- Inner shell of a pool cleaner's left arched side rail; it ties grip, covers and flank to the lower body.
- Datum: x rearward from the front axle, z up from the floor, y out from the centre plane, mm.
- Outer shell: meets it at y 146; arch from x -39 to 338, up to z 327. Its six screw bosses end at y 147, at (x, z) -17, 190; 52, 304; 130, 309; 208, 312; 288, 293; 322, 229. Covers lie inside y 141.
- Grip end: at x 10, z 297.5, tilted 42°; two screws 14 apart at y 132. Lift: 100 N.
- Top cover: screws from below at y 128, x 21 (z 254) and x 86 (z 260). Cable pull puts 70 N on the first.
- Lower body: upright screw at x 306.5, y 129, z 209; sideways screw at x -23, z 124. Its rim, under the arch's feet, lies at z 115 in front and climbs rearward at 18.1° from x 70, z 119.
- Front and rear covers: 5.2 holes at (x, z) -5, 236; 325, 214; 320, 244.
- Flank and outlet grille screw on from behind: flank at (x, z) 45, 238; 165, 249; 280, 260; 30, 152; grille at 24, 182; 44, 208. All screws are 3.9 mm thread-forming.
- Sun, pool water. 30,000 a year.

Many parts meet here, so one ASA moulding carries nearly every fixing, and only the sideways body screw has its head in the outer shell. ASA also stands the sun.

A tongue with two webs, up to 10 mm deep, enters the grip. The webs run on behind the wall as ribs, because the grip's 100 N acts 9 mm inboard of the wall and would otherwise bend a flat 2.5 mm skin. Stiff grip ends add to that moment: held rigid, with 200 N at mid-grip, they would raise it from 0.9 to 7 N m (200 N × 282 mm / 8) and the webs' stress to about 40 MPa, close to ASA's yield, so the joint is to be load tested.

Each upright screw sits on a 3 mm shelf between two gussets, 17 mm deep at the wall. The cable's 70 N at 13 mm gives about 4 MPa there.

Three tapered pegs locate the covers. A tie bar and an apron across the arch take the flank's and grille's screws.

The mould opens sideways. The three shelf holes run across that direction, so they are drilled afterwards at 4.5 mm, which leaves only the tongue's two screw holes to a slide.

The part in CadQuery (millimetres):

```python
"""Left rail liner, drawn in side view: x is the brief's x, y its z (up from the floor), and z its y (out from the centre plane)."""

import math
import cadquery as cq

WALL = 2.5
DRAFT = 1.0
LOW_DRAFT = 0.6  # on the pegs and the tongue
SEAM = 0.3
CLEAR = 4.4
WELL = 9.0
RIM_Z, SEAM_START, SEAM_ANGLE = 115.0, (70.0, 119.3), 18.1
CENTRE_HALF = 140.5  # of the covers between the rails
RAIL_IN = 141.0
RAIL_SPLIT = 146.0
RAIL = [(-41, 90, 12), (-35, 170, 250), (2.5, 314.5, 42), (216, 328.5, 150), (324, 296, 42), (341, 185, 12), (341, 90, 12)]
OPENING = [(-22, 70), (-10.5, 166, 200), (21.5, 288, 24), (216, 301, 150), (303, 276, 30), (320, 190), (320, 70)]
OPENING_SLOPE = [8, 8, 4.5, 4.5, 9, 9, 1]  # by which each edge closes in, from the rail's face to its split
RAIL_SCREWS = [(-17, 190), (52, 304), (130, 309), (208, 312), (288, 293), (322, 229)]
FRONT_FIX, FIX_X, FIX_Y, FIX_Z = (-23.0, 124.0), 306.5, 129.0, 209.0  # screws into the lower body: the sideways one's x and height, then the upright one's x, distance out and height
FRONT_PEGS, REAR_PEGS, COVER_PEG = [(-5, 236)], [(325, 214), (320, 244)], (5.0, 7.0)
TOP_FIX_X, TOP_FIX_Y, LUG = (21.0, 86.0), 128.0, (14.0, 3.0)
CREASE_Z, CREASE_ANGLE, SHOULDER = 224.0, 5.3, 36.0
LOUVRE_SCREWS = [(24, 182), (44, 208)]
GRIP_AT = (10.0, 0.0, 297.5)
GRIP_TILT = 42.0
GRIP_END_SCREW = 132.0
TONGUE = (-2.0, 1.0)
TONGUE_HALF = 15.8
TONGUE_SCREW = 7.0
TONGUE_WEB = (2.4, 10.0)
PILLAR_D = 13.4


def slope(degrees):
    return math.tan(math.radians(degrees))


def seam_z(x):
    return SEAM_START[1] + (x - SEAM_START[0]) * slope(SEAM_ANGLE)


def crease_z(x):
    return CREASE_Z + x * slope(CREASE_ANGLE)


def oblong(x, y, length, width):
    return [(x + i * length / 2, y + j * width / 2) for i, j in ((-1, -1), (1, -1), (1, 1), (-1, 1))]


BELOW_RIM = [(-150, -60), (-150, RIM_Z), (4, RIM_Z), (19, 138, 8), (47, 136, 14), (*SEAM_START, 3), (420, seam_z(420)), (420, -60)]
FLANK_SCREWS = [(x, crease_z(x) + 10) for x in (45, 165, 280)] + [(30, 152)]


def outline(corners, at=0.0, inset=0.0, plane="XY"):
    """A closed wire through corners (u, v) or (u, v, radius), at a height over the plane.
    inset moves all edges in, or each by its own amount."""
    points = [cq.Vector(c[0], c[1], 0) for c in corners]
    ways = [(q - p).normalized() for p, q in zip(points, points[1:] + points[:1])]
    hand = math.copysign(1, sum(p.cross(q).z for p, q in zip(points, points[1:] + points[:1])))
    insets = inset if isinstance(inset, list) else [inset] * len(points)
    bends = []
    for k, corner in enumerate(corners):
        before, after = ways[k - 1], ways[k]
        turn, half = before.cross(after).z * hand, math.acos(max(-1, min(1, before.dot(after)))) / 2
        tip = points[k] + (after * insets[k - 1] - before * insets[k]) * (1 / turn)
        if len(corner) > 2:
            r = max(corner[2] - math.copysign(1, turn) * (insets[k - 1] + insets[k]) / 2, 0.3)
            middle = tip + (after - before).normalized() * (r * (1 / math.cos(half) - 1))
            bends.append([tip - before * (r * math.tan(half)), middle, tip + after * (r * math.tan(half))])
        else:
            bends.append([tip])
    path = cq.Workplane(plane).workplane(offset=at).moveTo(bends[0][0].x, bends[0][0].y)
    for k, bend in enumerate(bends):
        if k:
            path = path.lineTo(bend[0].x, bend[0].y)
        if len(bend) > 1:
            path = path.threePointArc((bend[1].x, bend[1].y), (bend[2].x, bend[2].y))
    return path.close()


def ruled_loft(outlines):
    return cq.Workplane(obj=cq.Solid.makeLoft([o.val() for o in outlines], True))


def tapered(corners, start, end, draft=DRAFT, inset=0.0, plane="XY"):
    """An extrusion that narrows from start to end by the draft."""
    return ruled_loft([outline(corners, start, inset, plane), outline(corners, end, inset + abs(end - start) * slope(draft), plane)])


def rounds(spots, d, start, end, draft=0.0, plane="XY"):
    """Bosses or holes of diameter d at start, which narrow toward end by the draft."""
    centres = cq.Workplane(plane).workplane(offset=start).pushPoints(spots)
    if draft:
        high = abs(end - start)
        way = cq.Vector(0, 0, math.copysign(1, end - start))
        cone = cq.Solid.makeCone(d / 2, d / 2 - high * slope(draft), high, cq.Vector(0, 0, 0), way)
        return centres.eachpoint(lambda loc: cone.moved(loc), True)
    return centres.circle(d / 2).extrude(end - start)


def screw_wells(body, spots, mouth, seat):
    """Hollow pillars from mouth to seat. The head lies in the well, one wall short of the seat."""
    floor = seat + math.copysign(WALL, mouth - seat)
    return (
        body.union(rounds(spots, PILLAR_D, seat, mouth, -DRAFT))
        .cut(rounds(spots, WELL, floor, mouth, -DRAFT))
        .cut(rounds(spots, CLEAR, floor, seat))
    )


def roof_base(x):
    return crease_z(x) + SHOULDER - 7


def top_seat(x):
    """The height of the lug that carries the top cover at x."""
    return roof_base(x - LUG[0] / 2) - SEAM


RAIL_SEAT = RAIL_IN + 6  # of the sunk screws that join the rail's two shells
TONGUE_PLANE = cq.Plane((GRIP_AT[0], GRIP_AT[2], 0), (math.cos(math.radians(GRIP_TILT)), math.sin(math.radians(GRIP_TILT)), 0), (0, 0, 1))
TONGUE_TIP, RIB_REACH = GRIP_END_SCREW - 7, 25.5
LUGS = [(FIX_X, FIX_Z, FIX_Y, 1), *[(x, top_seat(x), TOP_FIX_Y, -1) for x in TOP_FIX_X]]  # x, height of its seat, how far out its screw stands, the side of its gussets
LUG_HOLE = 4.5


def lug(x, seat, screw, way):
    """A shelf between two gussets, on the inner face of a rail liner."""
    (wide, thick), tip = LUG, screw - 6
    shelf = tapered(oblong(x, seat + way * thick / 2, wide, thick), tip, RAIL_IN + WALL, -0.52, (screw - tip) * slope(0.52))
    for hand in (-1, 1):
        shelf = shelf.union(ruled_loft([
            outline(oblong(x + hand * (wide / 2 - 1.3), seat + way * (1 + deep / 2), rib, deep), w)
            for w, rib, deep in ((RAIL_IN + 1, 2.2, 17), (tip, 1.8, 2.5))
        ]))
    return shelf


def left_rail_liner_blank():
    """The rail's inner shell as it is moulded. Its tie bar and apron carry flank and louvre."""
    tie = [(0, crease_z(0) + 3), (318, crease_z(318) + 3), (315, crease_z(315) + 17), (5, crease_z(5) + 17)]
    apron = [(-20, 142), (40, 142, 8), (54, 205, 8), (54, crease_z(54) + 6), (2, crease_z(2) + 6)]
    backs = [[(x - LUG[0] / 2 - 1, seat), (x + LUG[0] / 2 + 1, seat), (x + LUG[0] / 2 + 1, crease_z(x) + 8), (x - LUG[0] / 2 - 1, crease_z(x) + 8)] for x, seat, _, _ in LUGS]
    webs = [hand * (TONGUE_HALF - TONGUE_WEB[0] / 2 - 0.1) for hand in (-1, 1)]

    hollow = (
        outline(RAIL, RAIL_IN + WALL, WALL).extrude(WALL)
        .cut(outline(OPENING, RAIL_IN, [s - WALL for s in OPENING_SLOPE]).extrude(10))
    )
    for u in webs:
        hollow = hollow.cut(tapered(oblong(u, -RIB_REACH / 2, TONGUE_WEB[0] - 0.2, 2 * RIB_REACH), RAIL_IN + WALL, RAIL_IN + 2 * WALL, plane=TONGUE_PLANE))

    liner = tapered(RAIL, RAIL_SPLIT, RAIL_IN, 2).faces("<Z").edges().fillet(3)
    liner = liner.cut(ruled_loft([outline(OPENING, w, [s - more for s in OPENING_SLOPE]) for w, more in ((RAIL_SPLIT, 0), (RAIL_IN, 0.2))]))
    liner = liner.cut(hollow)
    for plate in (tie, apron, *backs):
        liner = liner.union(outline(plate, RAIL_IN).extrude(WALL))
    liner = liner.cut(tapered(BELOW_RIM, RAIL_SPLIT, RAIL_IN, -DRAFT, -SEAM))
    liner = screw_wells(liner, RAIL_SCREWS, RAIL_IN, RAIL_SEAT)
    liner = liner.union(rounds([FRONT_FIX], 11, RAIL_IN, CENTRE_HALF + 0.05))  # bears on the front cover
    liner = liner.cut(rounds([FRONT_FIX, *FLANK_SCREWS, *LOUVRE_SCREWS], CLEAR, RAIL_IN - 1, RAIL_IN + WALL))
    # pegs for the front and rear cover, lugs for the top cover and the lower body
    liner = liner.union(rounds(FRONT_PEGS + REAR_PEGS, COVER_PEG[0] + 0.05, RAIL_IN, RAIL_IN - COVER_PEG[1] + 1, LOW_DRAFT))
    liner = liner.union(rounds(FRONT_PEGS + REAR_PEGS, COVER_PEG[0] - 0.1, RAIL_IN - COVER_PEG[1] + 1, RAIL_IN - COVER_PEG[1], 35))
    for row in LUGS:
        liner = liner.union(lug(*row))
    # the tongue that the grip's shells close on; a web along each edge runs on behind the wall as a rib
    thick, deep = TONGUE_WEB
    for u in webs:
        for sections in (
            ((TONGUE_TIP, thick - 0.35, TONGUE[0] + 1, TONGUE[0] - 1.5), (RAIL_IN, thick, TONGUE[0] + 1.5, -deep), (RAIL_IN + 1, thick, TONGUE[0] + 1.5, -deep)),
            ((RAIL_SPLIT, thick - 0.4, TONGUE[0] + 1, -RIB_REACH), (RAIL_SPLIT + 6, thick - 0.6, TONGUE[0], -deep - 4)),
        ):
            liner = liner.union(ruled_loft([outline(oblong(u, (top + low) / 2, wide, top - low), w, plane=TONGUE_PLANE) for w, wide, top, low in sections]))
    liner = liner.union(tapered(oblong(0, sum(TONGUE) / 2, 2 * TONGUE_HALF, TONGUE[1] - TONGUE[0]), TONGUE_TIP, RAIL_IN + 1, -LOW_DRAFT, 0.08, TONGUE_PLANE))
    across = cq.Plane(TONGUE_PLANE.origin, TONGUE_PLANE.xDir, TONGUE_PLANE.yDir * -1)
    return liner.cut(rounds([(hand * TONGUE_SCREW, GRIP_END_SCREW) for hand in (-1, 1)], CLEAR, -10, 10, plane=across))


def make_left_rail_liner():
    liner = left_rail_liner_blank()
    for x, seat, screw, way in LUGS:
        liner = liner.cut(rounds([(x, screw)], LUG_HOLE, way - seat, -seat - way * (LUG[1] + 1), plane="XZ"))
    return liner


result = make_left_rail_liner()
```
